Two joints at the end of a robot arm each need a body that holds the joint's drive and sits on the link before it. Measured back from the output bearing's front along the joint's axis, it holds that bearing (65 mm) at 0 to 10 mm, a gear ring (60 mm) at 33.5 to 40, a stator (50 mm) at 49 to 63, a rotor bearing (24 mm) at 70 to 75, a 70 mm circuit board at 95, and a 96 mm cap at 114. The link before it ends in a 62 mm spigot whose axis crosses the joint's squarely at 45 mm and whose end lies 41 mm from the joint's axis, with six M3 threads 5.5 mm from that end; wires must get from there to the board, 30.5 mm off the joint's axis. Torque peaks at 54 N m; 200 are needed a year.

Two axes cross here, with a wide room behind, so turning alone can't make it, and milling it from solid would waste most of the block. At 200 a year a sand casting in A356 round two cores pays. Seats are then bored and milled from three sides, and the outside is powder coated.

The body stays at 76 mm round bearing and gear, and only flares to 96 mm where the board needs room. This saves weight at the arm's end. The wall round the board is cast about 4 mm thick; boring leaves 3.1 mm of it at the front edge of the board's room, and 2.5 mm at the inner corner of the cap's seat.

The side collar is 74.5 mm across, takes 11 mm of the spigot and is held by six countersunk M3 screws; when the joint before it peaks, also at 54 N m, this twists the collar and each has 54 / 0.031 / 6 = 290 N sideways. The joint's own peak tips the collar over the edge of the spigot's end, and the worst screw then has 54 × 2 / (9 × 0.031) = 390 N. A 3 mm fillet joins it to the body. The wires go through a pocket of 12 × 24 mm beside the stator, which leaves 2.5 mm of wall, and on through a 6.8 mm hole to the board's rim.

CAD program (CadQuery, mm):

```python
"""Wrist housing."""

import math
import cadquery as cq

BOND = 0.06  # glue gap on the diameter
SEAT = 0.01  # interference of a bearing (k5 on the shaft, N6 in the housing) or an m6 dowel
LEAD = 0.5  # lead-in chamfer
TURN_GAP = 0.5  # between faces that turn against each other
PITCH = {2.5: 0.45}
CLEAR = {3: 3.4}
SUNK_HEAD = 2.24  # ISO 10642 head over its thread
LIP = 1.5  # the housing stands beyond the bearing and centres its retainer
BEARING_LIP = 2
BRAKE_EAR = 2
POST_ANGLE = 60
MOTOR_ANGLE = 240

# The small joint
od, retainer, band, count = 76, 5, 14, 6
roller = (40, 65, 10)
retainer_m, retainer_count, retainer_pcd, retainer_screw = 2.5, 12, 70.5, 10
hub, radial_m, disc, cup = 62, 3, 2.5, 21
spline, spline_w, spline_m, spline_pcd, spline_count, spline_screw, shield = 60, 6.5, 2.5, 55, 6, 16, 4
stator, stack, rim, winding, winding_gap = 50, 14, 1.5, 4, 1
ball = (15, 24, 5)
brake, post, post_m, post_pcd = 40, 18, 2.5, 52
board, inlet_r, lead, pole = 70, 30.5, 1.3, 4.5

# Stations of its parts along the axis
top = retainer + band
collar = retainer + math.ceil(retainer_m + TURN_GAP)
radial_z = (collar + top) / 2
cup_z = -roller[2] - disc
spline_z = cup_z - cup
shield_z = spline_z - spline_w
motor_z = shield_z - shield
stack_z = motor_z - 1 - winding
stack_end = stack_z - stack
floor = stack_end - winding - winding_gap
abutment = floor - BEARING_LIP
rear = abutment - ball[2]
board_z = rear - BRAKE_EAR - post

CAP_SPIGOT = 6
GLAND = (1.6, 2.6)  # across and along, for a cap's O-ring
GLAND_LEAD, GLAND_ANGLE = 1.2, 20  # length and slope of the lead-in before it (ISO 3601-2)
WRIST_BLEND_R = 3  # where a neck meets its barrel
WRIST_Z, WRIST_STUB, WRIST_COLLAR, WRIST_WALL = -45, 41, 74.5, 4
WRIST_OD, WRIST_FLARE, WRIST_BACK = 96, -86, -114
BOARD_ROOM, BOARD_FLOOR = board + 2, board_z + 1.5
WRIST_WAY, WRIST_WAY_Z, WRIST_WAY_X, WRIST_HOLE = (24, 12), -60, 27.5, 6.8  # cable way beside the stator


def turned(profile):
    return profile.close().revolve(360, (0, 0, 0), (0, 1, 0))


def drive_bore():
    """Seats of output bearing, circular spline and stator, from the front; then that of the rotor's fixed bearing, which goes in from behind.
    Its shoulder takes the wave generator's pull (64 N at most), and it is bored to the measured ring, so that the brake's flange nips this."""
    bearing, gear, motor = roller[1] / 2, spline / 2, (stator + BOND) / 2
    inner, lip, seat = stator / 2 - rim, (ball[1] - 3) / 2, (ball[1] - SEAT) / 2
    return [
        (bearing + LEAD, LIP), (bearing, LIP - LEAD), (bearing, -roller[2]),
        (gear + LEAD, -roller[2]), (gear, -roller[2] - LEAD), (gear, motor_z),
        (motor + 0.3, motor_z), (motor, motor_z - 0.3), (motor, stack_end),
        (inner, stack_end), (inner, floor), (lip, floor), (lip, abutment),
        (seat, abutment), (seat, rear + LEAD), (seat + LEAD, rear),
    ]


def wrist_flare(profile, wall):
    """The bell that widens a wrist housing round its board."""
    waist, wide, lip = od / 2 - wall, (WRIST_OD - 3.5 * wall) / 2, WRIST_BACK + 5
    return (
        profile.lineTo(waist, WRIST_FLARE)
        .threePointArc((waist + (wide - waist) / 4, (WRIST_FLARE + lip) / 2), (wide, lip))
        .lineTo(wide, WRIST_BACK)
        .lineTo(0, WRIST_BACK)
    )


def tap(body, places, m, engaged, way=-1):
    """Blind threads for screws that go in so far, down or up."""
    body = body.cut(places.circle(m / 2).extrude(way * (engaged + 2 * PITCH[m])))
    return body.cut(places.circle((m - PITCH[m]) / 2).extrude(way * (engaged + 4 * PITCH[m])))


# Bell and neck, with a fillet where they meet
bell = turned(wrist_flare(cq.Workplane("XZ").moveTo(0, LIP).lineTo(od / 2, LIP), 0))
bell = bell.rotate((0, 0, 0), (0, 0, 1), 180)
neck_end = WRIST_STUB + top - collar
neck = (
    cq.Workplane(cq.Plane(origin=(neck_end, 0, WRIST_Z), xDir=(0, 0, 1), normal=(-1, 0, 0)))
    .circle(WRIST_COLLAR / 2)
    .extrude(neck_end)
)
housing = bell.union(neck)
housing = housing.edges().filter(lambda e: e.geomType() not in ("LINE", "CIRCLE")).fillet(WRIST_BLEND_R)

# Bore
bore = cq.Workplane("XZ").polyline([(0, LIP), *drive_bore(), (od / 2 - WRIST_WALL, rear)])
housing = housing.cut(turned(wrist_flare(bore, WRIST_WALL)))

# Lead-in, O-ring gland and cap seat in the end face
mouth = (WRIST_OD - 10) / 2  # bore that centres a cap
gland = mouth + GLAND[0]
flare = GLAND_LEAD * math.tan(math.radians(GLAND_ANGLE))
throat = WRIST_BACK + GLAND_LEAD
gland_floor = throat + GLAND[1]
deep = WRIST_BACK + CAP_SPIGOT + 1
cap_seat = cq.Workplane("XZ").polyline([
    (0, WRIST_BACK), (gland + flare, WRIST_BACK), (gland, throat), (gland, gland_floor),
    (mouth, gland_floor), (mouth, deep), (0, deep),
])
housing = housing.cut(turned(cap_seat))
housing = housing.cut(
    cq.Workplane("XY", origin=(0, 0, WRIST_BACK)).circle(BOARD_ROOM / 2).extrude(BOARD_FLOOR - WRIST_BACK)
)

# Bore and screw holes of the collar that a link sits on an output hub with
hub_bore = (
    cq.Workplane("XY", origin=(0, 0, WRIST_Z))
    .polyline([
        (WRIST_STUB, 0), (WRIST_STUB, hub / 2), (neck_end - LEAD, hub / 2),
        (neck_end, hub / 2 + LEAD), (neck_end, 0),
    ])
    .close()
    .revolve(360, (0, 0, 0), (1, 0, 0))
)
housing = housing.cut(hub_bore)

head_r = math.sqrt(WRIST_COLLAR**2 - (SUNK_HEAD * radial_m) ** 2) / 2 - 0.05  # rims of the heads just under the face
over = 0.5  # clear of the neck's shoulder
sink_rim, clear_r = SUNK_HEAD * radial_m / 2 + over, CLEAR[radial_m] / 2
sink_end = head_r - (WRIST_COLLAR - hub) / 2 - 1
sink = turned(
    cq.Workplane("XZ", origin=(WRIST_STUB + top - radial_z, 0, WRIST_Z)).polyline([
        (0, head_r + over), (sink_rim, head_r + over), (clear_r, head_r + over - sink_rim + clear_r),
        (clear_r, sink_end), (0, sink_end),
    ])
)
for k in range(count):
    housing = housing.cut(sink.rotate((0, 0, WRIST_Z), (1, 0, WRIST_Z), 360 * (k + 0.5) / count))

# Cable way
way = (
    cq.Workplane("YZ", origin=(WRIST_WAY_X, 0, WRIST_WAY_Z))
    .rect(WRIST_WAY[1], WRIST_WAY[0])
    .extrude(WRIST_STUB - WRIST_WAY_X)
    .edges("|X")
    .fillet(5)
)
housing = housing.cut(way)
behind = cq.Workplane("XY", origin=(0, 0, rear))
housing = housing.cut(behind.pushPoints([(inlet_r, 0)]).circle(WRIST_HOLE / 2).extrude(9))

# Threads for the retainer, the circular spline and the posts
retainer_places = cq.Workplane("XY", origin=(0, 0, LIP)).polarArray(retainer_pcd / 2, 0, 360, retainer_count)
housing = tap(housing, retainer_places, retainer_m, retainer_screw - retainer + LIP)
spline_places = cq.Workplane("XY", origin=(0, 0, motor_z)).polarArray(spline_pcd / 2, 180 / count, 360, spline_count)
housing = tap(housing, spline_places, spline_m, spline_screw - spline_w - shield)
post_places = behind.polarArray(post_pcd / 2, POST_ANGLE, 360, 3)
housing = tap(housing, post_places, post_m, 6 - BRAKE_EAR, way=1)

# One hole for each phase, straight under the end turns and clear of the brake
lead_r = (brake + stator - 2 * rim) / 4
lead_places = behind.transformed(rotate=(0, 0, MOTOR_ANGLE)).pushPoints([(lead_r, k * pole) for k in (-1, 0, 1)])
lead_mouth = cq.Solid.makeCone(lead / 2 + 0.7, lead / 2 + 0.3, 0.4)
housing = housing.cut(lead_places.circle(lead / 2 + 0.3).extrude(floor - rear))
housing = housing.cut(lead_places.eachpoint(lambda at: lead_mouth.moved(at), True))

result = housing
```
